Water at 390 MPa must cross a robot's waist, which turns ±180°, without a sliding seal. The datum is the waist axis, with z from the base's underside.

- Base end: tip at (105, −258, 247), leaving at 2° to x, clamped 44 mm on.
- Turret end: tip at (−4, 224, 381) in the turret's own axes, rising vertically, clamped at z = 346.5.
- Fittings: 60° seats for 6 mm tube, M6 × 0.75 left-hand collars.
- Guides at 100°, 203° and 350°: slots at z = 272 to 279, and a second level from z = 283, between 12 mm posts at radii 215 and 500. None stands above z = 294.

Draw it with the turret at −55°. Stock comes in 6 m lengths. It moves all day, two shifts. One per robot, 300 robots a year.

With no sliding seal allowed, the tube itself has to flex, so it is wound as a torsion spring round the waist. Stress falls with length, and 6 m is the most there is in one piece. The coil takes 798° at 380 mm radius, which is 5.29 m. Leads included, the tube is about 5.8 m long.

It is wound to lie free at waist zero. Half a turn either way then costs 193,000 × 3 × π / 5,290 = 344 MPa, against a yield of 520. Its radius moves between about 294 and 451 mm, inside the posts.

As drawn it won't last. Swung from end to end all day it sees ±344 MPa, and cold-drawn 316 endures only about 280, so it will crack with water at 390 MPa inside. Nothing within the brief cures that. A 6 m length, less its leads, gives a coil of 5.5 m at most, which still sees 331 MPa, and the coupling for a second length can't pass the 7 mm slots. So the lead engineer has to choose, and no coil is made until then:

- Lower the base end and the guides. The ends keep their bearings, so the coil grows by whole turns. Two more make it 10.07 m, in two lengths coupled with a splint past the threads, which brings it down to 181 MPa. The added turns must go in below. Nothing can rise, because the turret's clamp already stands against its fitting and the turret sweeps past only 15 mm above the guides. So the base end and the foot of the guides must be lowered, outside the base's rim, by 70 mm: 22 for two levels and 48 for the coupling's clamps, splint and screw heads. The guides must let the coupling pass.
- Keep this coil, and have the controller hold the waist within ±90°. That brings it down to 172 MPa, but gives up half the travel that the brief asks for.

I advise the first, which keeps the whole travel.

A 2 mm wall leaves a 2 mm bore and, away from the end threads, yields right through only at 1.155 × 520 × ln 3 = 660 MPa.

The coil climbs 28 mm to the first slots, 11 mm to the second level and 16 mm to pass over the guides. Each end is threaded and has a 59° cone, which seals at its tip in the 60° seat.

The part in FreeCAD (millimetres):

```python
"""Waist coil, as it sits with the turret at -55 degrees. The origin is the base end's tip, with x along the tube and z up.
To lie free at waist zero it is bent 55 degrees further: 853 in all, at a radius of about 355."""

import math
import FreeCAD as App
import Part
from FreeCAD import Vector

PX = Vector(1, 0, 0)
NX = Vector(-1, 0, 0)
PZ = Vector(0, 0, 1)
ORIGIN = Vector(0, 0, 0)


# a tube bender's moves
class Feed:
    def __init__(self, length):
        self.length = length


class Turn:
    def __init__(self, angle):
        self.angle = angle


class Bend:
    def __init__(self, angle, r, pitch=0):
        self.angle, self.r, self.pitch = angle, r, pitch


SHOULDER_Z = 505
POSE = {"S": -55}
PLATE_T = 25
TUBE_D, TUBE_WALL, TUBE_BEND = 6, 2, 35  # the bender's size next to 1/4 inch; collars, glands and clamps are all for this size
COLLAR_L = 14
CONE_TIP = 3.2
TUBE_CONE = 59
SEAT_DEPTH = 10
CLAMP = (20, 34, 14)
FEED_R, FEED_Z, FEED_CLAMP, FEED_BENDS, FEED_STRAIGHT = 252, 247, 244, (48, 28), 40
TEE = (44, 44, 28)
UNION = (48, 32)  # a coupling's length and flats
WAIST_COIL_R, WAIST_LEAD, WAIST_TURNS = 380, (164, 48.7), [(135, 28), (258, 0), (102, 11), (258, 0), (45, 16)]  # straight and bend; angle and rise of each stretch
WAIST_TAIL, WAIST_TAIL_Z = 116, 301  # it goes straight on, then in over the guides to the turret
CARRIER_Y, CARRIER_T, CARRIER_TEE_X = 200, 10, -4
COIL_R = 112


def pos(x, y=0, z=0):
    return App.Placement(Vector(x, y, z), App.Rotation())


def rot(axis, angle):
    return App.Placement(ORIGIN, App.Rotation(axis, angle))


def feed_start():
    """The frame at the feed tube's inlet."""
    return rot(PZ, FEED_CLAMP + 90) * pos(-FEED_STRAIGHT / 2, 0, FEED_Z) * rot(PZ, -FEED_BENDS[0]) * pos(-FEED_STRAIGHT, -FEED_R)


def tube_end(moves):
    """Where the bender's moves end: x along the tube, y toward the bend."""
    frame = App.Placement()
    for move in moves:
        if isinstance(move, Bend):
            frame = frame * pos(0, move.r, move.pitch * move.angle / 360) * rot(PZ, move.angle % 360) * pos(0, -move.r)
        elif isinstance(move, Feed):
            frame = frame * pos(move.length)
        else:
            frame = frame * rot(PX, move.angle)
    return frame


def way(frame, direction):
    return frame.Rotation.multVec(direction)


def arc_middle(start, tangent, end):
    """The point halfway along the arc that leaves start along a unit tangent and ends at end."""
    chord = end - start
    length = chord.Length
    along = tangent + chord * (1 / length)
    return start + along * (length / along.dot(along))


def coil_arcs(frame, bend):
    """A coil's centre line as tangent arcs, two to a quarter turn; the pitch sets in and dies out over 3 degrees."""
    count, stations, arcs = math.ceil(bend.angle / 90), [], []
    for a in [0, *[3 + (bend.angle - 6) * k / count for k in range(count + 1)], bend.angle]:
        place = frame * tube_end([Bend(a, bend.r, bend.pitch)])
        pitch = bend.pitch if 0 < a < bend.angle else 0
        stations.append((place.Base, way(place, Vector(2 * math.pi * bend.r, 0, pitch)).normalize()))
    for (p, s), (q, t) in zip(stations, stations[1:]):
        chord, along = (q - p).Length, (q - p).dot(s + t)
        middle = (p + q + (s - t) * (chord ** 2 / (along + math.hypot(along, chord * (s - t).Length)))) * 0.5
        arcs.append(Part.Arc(p, arc_middle(p, s, middle), middle).toShape())
        arcs.append(Part.Arc(middle, arc_middle(q, t * -1, middle), q).toShape())
    return arcs


def coned(tip, inward):
    """A threaded tube end with its cone."""
    bore_r = TUBE_D / 2 - TUBE_WALL
    cone_l = (TUBE_D - CONE_TIP) / 2 / math.tan(math.radians(TUBE_CONE / 2))
    profile = [(bore_r, 0), (CONE_TIP / 2, 0), (TUBE_D / 2, cone_l), (TUBE_D / 2, COLLAR_L), (bore_r, COLLAR_L), (bore_r, 0)]
    face = Part.Face(Part.makePolygon([Vector(x, 0, z) for x, z in profile]))
    end = face.revolve(ORIGIN, PZ, 360)
    end.Placement = App.Placement(tip, App.Rotation(PZ, inward))
    return end


BASE = pos(0, 0, PLATE_T)
TURRET = BASE * rot(PZ, POSE["S"])


def sight(start, moves, point):
    """A point as it is seen from the end of the moves, and the turn that brings the next bend round to it."""
    aim = (start * tube_end(moves)).inverse().multVec(point)
    return aim, Turn(math.degrees(math.atan2(aim.z, aim.y)))


def led(start, moves, ahead, *corners, r=TUBE_BEND):
    """The moves and a lead after them, which goes straight ahead, then round the corners, and ends at the last."""
    for corner in corners:
        aim, turn = sight(start, moves, corner)
        leg = aim - Vector(ahead, 0, 0)
        angle = math.degrees(leg.getAngle(PX))
        setback = r * math.tan(math.radians(angle / 2))
        moves, ahead = moves + [Feed(ahead - setback), turn, Bend(angle, r)], leg.Length - setback
    return moves + [Feed(ahead)]


def rising(angle, r, rise):
    return Bend(angle, r, 360 * rise / angle)


FEED_AT = BASE * feed_start() * pos(-SEAT_DEPTH)
FEED_TUBE = [Feed(FEED_STRAIGHT + SEAT_DEPTH), Bend(FEED_BENDS[0], FEED_R), Feed(FEED_STRAIGHT), Bend(FEED_BENDS[1], FEED_R), Feed(FEED_STRAIGHT + SEAT_DEPTH)]
WAIST_COIL_AT = FEED_AT * tube_end(FEED_TUBE) * pos(UNION[0] - 2 * SEAT_DEPTH)
CLAMP_POINT = Vector(CARRIER_TEE_X, CARRIER_Y + CARRIER_T + CLAMP[2], WAIST_TAIL_Z)
TEE_POINT = Vector(CARRIER_TEE_X, CARRIER_Y + CARRIER_T + TEE[2] / 2, SHOULDER_Z - COIL_R - (TEE[0] / 2 - SEAT_DEPTH))
WAIST_COIL = led(WAIST_COIL_AT, [Feed(WAIST_LEAD[0]), Bend(WAIST_LEAD[1], TUBE_BEND), *[rising(angle, WAIST_COIL_R, rise) for angle, rise in WAIST_TURNS]], WAIST_TAIL,
                 TURRET.multVec(CLAMP_POINT), TURRET.multVec(TEE_POINT))
moves = WAIST_COIL

edges, far = [], tube_end(moves)
for k, move in enumerate(moves):
    frame = tube_end(moves[:k])
    if isinstance(move, Feed):
        start = frame.multVec(Vector(COLLAR_L if k == 0 else 0, 0, 0))
        end = frame.multVec(Vector(move.length - (COLLAR_L if k == len(moves) - 1 else 0), 0, 0))
        edges.append(Part.LineSegment(start, end).toShape())
    elif isinstance(move, Bend):
        if move.pitch:
            edges += coil_arcs(frame, move)
        else:
            start, end = frame.Base, (frame * tube_end([move])).Base
            edges.append(Part.Arc(start, arc_middle(start, way(frame, PX), end), end).toShape())

path = Part.Wire(edges)
outer, bore = [path.makePipeShell([Part.Wire(Part.makeCircle(r, Vector(COLLAR_L, 0, 0), PX))], True, False)
               for r in (TUBE_D / 2, TUBE_D / 2 - TUBE_WALL)]
line = outer.cut(bore)

result = line.multiFuse([coned(ORIGIN, PX), coned(far.Base, way(far, NX))])
Part.show(result)
```
